A firmness tester drives its probe with a vertical screw, turned directly by an electric motor under the deck. Choose the motor's fixed part: housing and stator. Datum: its mounting face on the shaft's axis, shaft up.

- Fixing: four M3 screws on a 31 mm square, entering 3.5 mm, through soft bushes in a plate 2.5 mm above. The plate has a 24 mm hole round the shaft.
- Rotor: 25 mm diameter, 29.8 mm long, beginning 9.1 mm below the face, on a 5 mm shaft.
- Duty: 0.35 N m at 300 rpm in the worst case, for a second or two per fruit; 24 V supply. The position is counted, without a sensor on the shaft.
- Room: 52 mm between two guide rods, 53.5 mm down to a base plate. On the side away from the lead stand two upright screw bosses, 8.4 mm in diameter, with their centres 25 mm behind the shaft's axis and 20 mm to either side.
- The lead leaves at the lower end, on one side.
- Repair workshops must be able to buy a replacement anywhere.
- 100 a year.

Counting steps without a sensor points to a stepper, and the 31 mm square is the NEMA 17 pattern, which many suppliers sell. At 100 a year I buy it complete.

The length is the choice. I take the 48 mm size, rated 0.62 N m holding and 1.5 A. Run at 1.35 A, I expect about 0.46 N m at 300 rpm, a third above the 0.35 needed; this is to be tested. It leaves 5.5 mm above the base plate, and its 42.3 mm square passes between the rods with almost 5 mm a side. The screw bosses are the tightest place: the motor clears them by 0.5 mm, and only because its corners are cut off by 3.8 mm. A replacement must have its corners cut as much.

The housing has two end caps, each 9 mm, with slightly narrower steel laminations between them. The bore is drawn 0.3 mm clear of the rotor; the real air gap is far smaller. Four M3 holes, 5.5 mm deep, take the 3.5 mm of screw. The 22 mm pilot stands up 2 mm and ends 0.5 mm below the plate, so the soft bushes can let the motor tilt. The lead's outlet is on the lower cap and stands out 3 mm.

The model, in CadQuery:

```python
"""Probe motor."""

import cadquery as cq

nema17 = 42.3
nema17_holes = 31
nema17_pilot = 22
probe_motor_l = 48
probe_shaft_d = 5
pilot_h = 2


def motor_plan(width, corner):
    return cq.Sketch().rect(width, width).vertices().chamfer(corner).reset()


def stepper_case(width, length, cap, rotor_d, shaft_d):
    """Two end caps and the laminations between them, with the room of the rotor and the outlet of the lead on +x."""
    laminations = cq.Workplane("XY").placeSketch(motor_plan(width - 0.6, width * 0.15)).extrude(-length)
    end_cap = cq.Workplane("XY").placeSketch(motor_plan(width, width * 0.09)).extrude(-cap)
    outlet = cq.Workplane("XY").box(6, 12, cap - 2).translate((width / 2, 0, cap / 2 - length))
    rotor = (
        cq.Workplane("XY", origin=(0, 0, -cap))
        .circle(rotor_d / 2 + 0.3)
        .extrude(-(length - 2 * cap))
    )
    shaft = cq.Workplane("XY").circle(shaft_d / 2 + 0.03).extrude(-(length - 2))
    return (
        laminations.union(end_cap)
        .union(end_cap.translate((0, 0, cap - length)))
        .union(outlet)
        .cut(rotor)
        .cut(shaft)
    )


pilot = (
    cq.Workplane("XY")
    .circle(nema17_pilot / 2)
    .circle(probe_shaft_d / 2 + 0.03)
    .extrude(pilot_h)
)
screw_holes = (
    cq.Workplane("XY")
    .rarray(nema17_holes, nema17_holes, 2, 2)
    .circle(3 / 2)
    .extrude(-5.5)
)

result = (
    stepper_case(nema17, probe_motor_l, 9, 25, probe_shaft_d)
    .union(pilot)
    .cut(screw_holes)
)
```
